All supplies enter a robot through one panel, which closes a box on its base. Origin: the robot's centre line at floor-face height; y to the robot's left, which is also the left as one faces the panel, z up.

- Box face: 496 mm wide, z = 8 to 198, with upper corners sloping from (±248, 133) to (±165, 198). All its corners are rounded by 10 mm. M6 threads at (±80, 17), (±238, 18), (±239, 127), (±160, 189).
- Sockets, upright, each with a 34 mm wide body and four M4 screws 32 mm apart across: at (−95, 106), body 111 high, screws 130 apart; at (−160, 84), 84 and 103; at (152, 76) and (206, 76), 64 and 83.
- Battery box at (74, 92): body 72 × 82, M4 screws 43 mm to each side.
- M12 fittings at (160, 146) and (−45, 160).

Plugs are pulled by hand. Splashes and dust; 1,500 a year.

The sockets and the battery box should go on from outside, without anyone holding nuts behind them. So the panel carries its own threads: 18 of M4, tapped straight into the sheet. That sets the thickness. At 4 mm an M4 thread has more than five turns, and the panel stays stiff when a plug is pulled.

It is flat S355, laser cut in one pass, which puts all openings and pilot holes in place without a tool. The socket windows are 1 mm wider and 2 mm higher than the bodies, and the battery window is 2 mm larger each way; the fittings' flanges cover the gaps. The two M12 fittings get 12.5 mm holes.

The outline is 494 mm wide and its straight edges stay about 1 mm inside the box's face, so they don't overhang a casting that comes out slightly small. The lower corners are cut off by 5 mm to follow the box's rounding. There and at the lower ends of the slopes only about 0.2 mm is left, so on a small casting these corners may stand out by some tenths. Eight 6.6 mm holes take the M6 screws. The outer edge is chamfered by 0.5 mm, because hands reach past it.

The upper screws are 320 mm apart, and between them bare metal would let splashes through to the live contacts. So a bead of silicone sealant goes round the box's face, just inside the screws, before the panel is screwed on. It is a neutral-curing silicone, because the acetic acid that other kinds give off would corrode the contacts in the closed box. Whoever takes the panel off has to cut the bead, and lay a new one.

CAD program (CadQuery, mm):

```python
"""Connector panel, drawn flat: its x and y are the brief's y and z. The outer face is at z = 0, and the box lies toward +z."""

import cadquery as cq

LEAD = 0.5
CLEARANCE = {4: 4.5, 5: 5.5, 6: 6.6, 8: 9, 10: 11, 12: 13.5, 16: 17.5, 20: 24}


def mirrored(half):
    """An outline from one half of it."""
    return half + [(-a, b) for a, b in reversed(half)]


PANEL_SCREWS = mirrored([(80, 17), (238, 18), (239, 127), (160, 189)])  # a bead of sealant runs just inside them, and is not drawn
PANEL_T = 4
POWER_SOCKET, SIGNAL_SOCKET = (-95, 106), (-160, 84)
BATTERY, AIR_INLET, SWITCH_GLAND = (74, 92), (160, 146), (-45, 160)
SOCKETS = {POWER_SOCKET: "24 B", SIGNAL_SOCKET: "16 B", (152, 76): "10 B", (206, 76): "10 B"}
BATTERY_SCREWS = [(-43, 0), (43, 0)]
SOCKET_SIZES = {"10 B": 83, "16 B": 103, "24 B": 130}  # between the screws

panel = (
    cq.Workplane("XY")
    .polyline(mirrored([(242, 9), (247, 14), (247, 132), (164, 197)]))
    .close()
    .extrude(PANEL_T)
    .faces("<Z")
    .chamfer(LEAD)
)

panel = (
    panel.faces(">Z")
    .workplane(origin=(0, 0, 0))
    .pushPoints(PANEL_SCREWS)
    .hole(CLEARANCE[6])
    .pushPoints([AIR_INLET, SWITCH_GLAND])
    .hole(12.5)
    .pushPoints([BATTERY])
    .rect(74, 84)
    .cutThruAll()
)

for at, size in SOCKETS.items():
    panel = panel.pushPoints([at]).rect(35, SOCKET_SIZES[size] - 17).cutThruAll()

# socket and battery box screws
for at, size in SOCKETS.items():
    panel = panel.pushPoints([at]).rect(32, SOCKET_SIZES[size], forConstruction=True).vertices().hole(4)
panel = panel.pushPoints([(BATTERY[0] + x, BATTERY[1] + y) for x, y in BATTERY_SCREWS]).hole(4)

result = panel
```
